One shaft works all three poles of a vacuum circuit breaker. It turns 27 degrees, 10,000 times. Positions count from its middle, positive to the right.

- Bearings: two 6205, 25 mm bore, 15 mm wide, inner ring 33.6 mm outside. They start 286 mm either side of the middle. The housings' floors lie at 303.5 mm.
- Steel arms, bored to suit the shaft, with hubs of at most 50 mm: pole levers at -250, 0 and +250 mm, damper levers at -188, drive arm at +52, switch arm at +145.
- Load when closed: 1,340 N from each pole, or 81 N m on 63 mm levers, and 80 N m from an opening spring at the damper levers. A link holds against both with 4.1 kN on the drive arm.
- Each opening adds a brief blow, estimated at 21 kN a pole.
- The poles should move in step.
- 500 a year.

The arms are welded on, so the shaft is weldable S355: 40 mm bright bar, of which only the ends are turned.

Two poles and the opening spring twist the stretch beside the drive arm with 2 x 81 + 80 = 242 N m, which gives 19 MPa. Over the 302 mm to the far pole that is at most 0.0036 rad, or 0.23 mm at a 63 mm lever, so the poles keep in step. The link's 4.1 kN bends the shaft with 583 N m, or 93 MPa.

As a standing load, the opening blow of 21 kN a pole would bend it with 4,000 N m, or 640 MPa, past yield. It lasts only an instant, so a test must show that the shaft stays straight.

A 32 mm shoulder meets each bearing's inner ring alone; the full 40 mm would rub outside its 33.6 mm. The bearing seats are ground after welding, which warps the bar.

The model, in FreeCAD:

```python
"""Main shaft."""

import FreeCAD as App
import Part
from FreeCAD import Vector

BEARING_6205 = (25, 33.6, 52, 15)
PRESS = 0.02
FRAME_X = 310
SHEET = 4
INNER_X = FRAME_X - SHEET
SHAFT_D = 40
HOUSING_W = 20


def rod(d, z0, z1, edge=0.5):
    """A plain rod with chamfered ends."""
    body = Part.makeCylinder(d / 2, z1 - z0, Vector(0, 0, z0))
    rims = [e for e in body.Edges if isinstance(e.Curve, Part.Circle)]
    return body.makeChamfer(edge, rims)


shoulder = INNER_X - HOUSING_W
end = shoulder + BEARING_6205[3] + 0.5
shaft = rod(SHAFT_D, 4 - shoulder, shoulder - 4, 1)
shaft = shaft.fuse(Part.makeCylinder(32 / 2, 2 * shoulder, Vector(0, 0, -shoulder)))
shaft = shaft.fuse(rod(BEARING_6205[0] + PRESS / 2, -end, end, 1))

result = shaft.removeSplitter()
Part.show(result)
```
